- Base of a clear, single-use dish: four samples side by side over glass, on an inverted microscope. 500,000 a year.
- Each sample: at least 50 mm² of window, covered by 100 µl; holds 1.5 ml.
- Heights from the bench, diameters about the dish's axis.
- Glass disc, 25 mm across and 0.17 thick, glued on from below with a 0.05 film that seals every sample. It must clear the bench.
- An objective front 12 mm across, 0.15 below the glass, reaches every window's edge.
- Lid: 40 mm outside, 38.2 inside, resting on the rim by three ribs 0.4 high that reach in to radius 16. Its skirt hangs 4.6 below the rim.
- Rim at most 12 mm up.
- In a stack, the base enters a ring 38.8 inside, 0.4 high, on the lid below.
- Fingers pinch below the lid with 3 N.
- 4 to 50 °C; media, brief ethanol; irradiated.

Clear medical polystyrene, injection moulded, suits the volume and the irradiation. A 20 mm opening split by two crossed walls gives 64 mm² a window and leaves 2.5 mm of floor to glue to. The walls run down to the floor's underside, so one flat face seals all four. With a 1.2 mm floor, each well takes about 80 µl.

Nine pips, 0.05 high, set the film. A low bead centres the disc and ends just above its lower face, clear of the objective. The foot, 0.6 high, keeps the glass 0.38 off the bench, and its sloped flank leads into the ring below.

The neck is 37 mm across, for play inside the lid. Below the shoulder at 5.4 mm a band 39 across and 2.1 thick takes the pinch. The rim is at 10.8 mm. The cross walls stop 0.4 lower, so the lid's ribs never touch them. Draft runs both ways from the shoulder, where the tool parts.

CAD program (CadQuery, mm):

```python
"""Dish."""

from math import radians, tan
import cadquery as cq

DRAFT = 1
SLOPE = tan(radians(DRAFT))
EDGE_R = 0.15  # inner edge of the rim
CORNER_R, ROOT_R = 0.4, 0.25  # inside corners, foot and crests; roots of the cross wall
BORE_D = 35
NECK_D = 37  # takes the lid, 38.2 inside
RIM_ROUND = 0.3  # the rim's outer edge, over which the lid slides on
DISH_H = 10.8
BAND_D = 39
SHOULDER_Z = 5.4
FOOT_D, FOOT_W, FOOT_H = 37.6, 0.5, 0.6  # keeps the glass off the bench; its flank leads into a stack
FLOOR_T = 1.2
WELL_D = 20
CROSS_BASE, CROSS_TOP = 1.5, 0.9
CROSS_DROP = 0.4  # under the rim, so that the lid draws no liquid across
FLOOR_Z = FOOT_H + FLOOR_T
CROSS_Z = DISH_H - CROSS_DROP
WALL_MID_R = (BORE_D + NECK_D) / 4
RIM_R = NECK_D / 2 - (DISH_H - SHOULDER_Z) * SLOPE
GLASS_D = 25
BOND_T = 0.05  # light-cured adhesive under the floor and the cross wall
BEAD_D = GLASS_D + 0.2  # a bead under the floor centres the glass, guards its edge and dams spare adhesive
BEAD_H, BEAD_W = 0.2, 0.3  # its crest stays above the glass's underside, its flanks lead in at 45 degrees
PIPS, PIP_CIRCLE_D, PIP_D = 8, 23, 0.6  # the glass is pressed home on pips, which set the bond line


def round_corners(sketch, radius, *points):
    """Fillet the sketch's vertices nearest to the given points."""
    for point in points:
        nearest = cq.selectors.NearestToPointSelector((*point, 0))
        sketch = sketch.reset().vertices(nearest).fillet(radius)
    return sketch.reset()


def is_cross_root(edge):
    """Whether the edge joins the cross wall to the ring, or its two arms to each other."""
    x, y, z = edge.positionAt(0.5).toTuple()
    across, along = sorted((abs(x), abs(y)))
    return (
        FOOT_H + EDGE_R < z < CROSS_Z + 0.05
        and across < CROSS_BASE / 2
        and (along < CROSS_BASE or WELL_D / 2 - 0.5 < along < BORE_D / 2)
    )


rim_outer, rim_inner = (RIM_R, DISH_H), (BORE_D / 2, DISH_H)
floor_corner = (BORE_D / 2 - (DISH_H - FLOOR_Z) * SLOPE, FLOOR_Z)
heel = (BAND_D / 2 - (SHOULDER_Z - FOOT_H) * SLOPE, FOOT_H)
sole = [(FOOT_D / 2 - FOOT_W, 0), (FOOT_D / 2, 0)]
foot_root = (FOOT_D / 2 - FOOT_W - FOOT_H / 2, FOOT_H)
neck_root = (NECK_D / 2, SHOULDER_Z)
bead = [(BEAD_D / 2, FOOT_H), (BEAD_D / 2 + BEAD_H, FOOT_H - BEAD_H),
        (BEAD_D / 2 + BEAD_H + BEAD_W, FOOT_H - BEAD_H), (BEAD_D / 2 + 2 * BEAD_H + BEAD_W, FOOT_H)]

# Floor ring, bead round the glass, foot, grip band and neck
well_edge = (WELL_D / 2, FOOT_H)
wall = cq.Sketch().polygon([
    well_edge, *bead, foot_root, *sole, heel,
    (BAND_D / 2, SHOULDER_Z), neck_root, rim_outer, rim_inner, floor_corner,
    (WELL_D / 2 + FLOOR_T * SLOPE, FLOOR_Z), well_edge,
])
wall = round_corners(wall, RIM_ROUND, rim_outer)
wall = round_corners(wall, EDGE_R, rim_inner)
wall = round_corners(wall, CORNER_R, *sole, foot_root, floor_corner, neck_root)
dish = cq.Workplane("XZ").placeSketch(wall).revolve(360, (0, 0, 0), (0, 1, 0))

# Cross wall, down through the well to the bonding face
crest = [(CROSS_TOP / 2, CROSS_Z), (-CROSS_TOP / 2, CROSS_Z)]
section = cq.Sketch().polygon([
    (-CROSS_BASE / 2, FOOT_H), (CROSS_BASE / 2, FOOT_H), *crest, (-CROSS_BASE / 2, FOOT_H),
])
section = round_corners(section, CORNER_R, *crest)
for plane in ("XZ", "YZ"):
    dish = dish.union(
        cq.Workplane(plane).workplane(offset=-WALL_MID_R).placeSketch(section).extrude(2 * WALL_MID_R)
    )
dish = dish.edges().filter(is_cross_root).fillet(ROOT_R)

# Pips round the well and one under the crossing; the adhesive closes round each
pips = (
    cq.Workplane(cq.Plane(origin=(0, 0, FOOT_H), xDir=(1, 0, 0), normal=(0, 0, -1)))
    .circle(PIP_D / 2)
    .polarArray(PIP_CIRCLE_D / 2, 0, 360, PIPS)
    .circle(PIP_D / 2)
    .extrude(BOND_T, taper=10 * DRAFT)
)

result = dish.union(pips)
```
